A flat seal is wanted between the cylinder body and the rear cover of an air gripper, at up to 6.5 bar. Sizes are in mm from the common axis.

The body has a recess 1.15 deep, out to radius 24.75. Two lobes, 6.5 wide, extend it to radius 29.25 at 15° and 45°. The cover closes flat over it, and its 44.9 spigot passes through the middle into a 45 bore with a tapered mouth, 45.9 wide.

Two air ducts, 2.5 across, come up at radius 26, one in each lobe. The air at 45° must go straight through to the cover. The air at 15° must turn inward to the cylinder, helped by a channel in the cover 3 wide and 0.8 deep. The two must not mix, and neither may leak out. Air is filtered and may carry a little oil. We build 1,500 grippers a year, and fitters replace this seal by hand.

Cork-filled nitrile sheet, 1.5 thick, stands oil and is squeezed by 23 % in the 1.15 recess. One stroke of a steel-rule die cuts the whole outline, so the odd shape adds no operation.

The ring runs from 46 to 49 across. That clears the spigot and leaves 0.25 to the recess's outer wall. Squeezed rubber needs somewhere to go: the ring's section is 2.25 mm², and the space round it about 2.9 mm² with the tapered mouth, so it is under 80 % full and the cover can close onto metal.

An ear 6 wide surrounds each duct. At 45° it has a 3 mm hole, with 1.5 of rubber all round to keep that air apart. At 15° a slot 3 wide runs from the duct inward through the ring and adds its height to the cover's channel. R1 fillets join ears and ring.

With its two ears alone, the seal also drops into the recess upside down, because that outline is the same on both sides of the 30° line. The slot then lies at 45° and the two airs mix, so the gripper can lose its hold. So the ring has a tab at 190°, 4 wide and out to radius 27, with a round end. The body's designer is asked for a third lobe in the recess to take it, at 190° between two cover screws, 7 wide and out to 27.5, also with a round end. Without that lobe the cover can't close over this seal. The tab has no hole to take squeezed rubber, so it needs this wider lobe: its 13 mm³ then has about 17 mm³ to spread in. Turned over, the tab lies on metal and the cover can't close: before the screws are driven it stands 1.5 off there, against 0.35 over a seal laid in right.

CAD program (CadQuery, mm):

```python
"""Gasket."""

from math import cos, hypot, radians, sin
import cadquery as cq

CLOSE_PORT, OPEN_PORT = (45, 20.3), (15, 30.5)  # angle, depth
DUCT_R = 26
DUCT_ANGLES = (CLOSE_PORT[0], OPEN_PORT[0])
CHANNEL_W = 3
GASKET_T, GASKET_BORE, GASKET_WEB, GASKET_FILLET = 1.5, 46, 1.5, 1  # squeezed 23 %, it fills 78 % of its recess
TAB_ANGLE, TAB_R, TAB_W = 190, 25, 4  # off the ears' line of symmetry, so the seal fits only one way up; its round end is centred at TAB_R


def polar(r, angle):
    return r * cos(radians(angle)), r * sin(radians(angle))


def radial_slot(end, width, angle):
    """A slot from the centre out to a round end centred at radius end."""
    return (
        cq.Workplane("XY")
        .center(*polar(end / 2, angle))
        .slot2D(end + width, width, angle)
        .extrude(GASKET_T)
    )


def gasket_outline():
    """A disc with an ear round each air duct."""
    r = GASKET_BORE / 2 + GASKET_WEB
    outline = cq.Workplane("XY").circle(r).extrude(GASKET_T)
    for a in DUCT_ANGLES:
        outline = outline.union(radial_slot(DUCT_R, CHANNEL_W + 2 * GASKET_WEB, a))
    return (
        outline.edges("|Z")
        .filter(lambda e: abs(hypot(e.Center().x, e.Center().y) - r) < 0.01 and e.Center().y > 0.01)
        .fillet(GASKET_FILLET)
    )


bore = cq.Workplane("XY").circle(GASKET_BORE / 2).extrude(GASKET_T)
channel = radial_slot(DUCT_R, CHANNEL_W, OPEN_PORT[0])
close_duct = (
    cq.Workplane("XY")
    .center(*polar(DUCT_R, CLOSE_PORT[0]))
    .circle(CHANNEL_W / 2)
    .extrude(GASKET_T)
)

gasket = (
    gasket_outline()
    .union(radial_slot(TAB_R, TAB_W, TAB_ANGLE))
    .cut(bore)
    .cut(channel)
    .cut(close_duct)
)

result = gasket
```
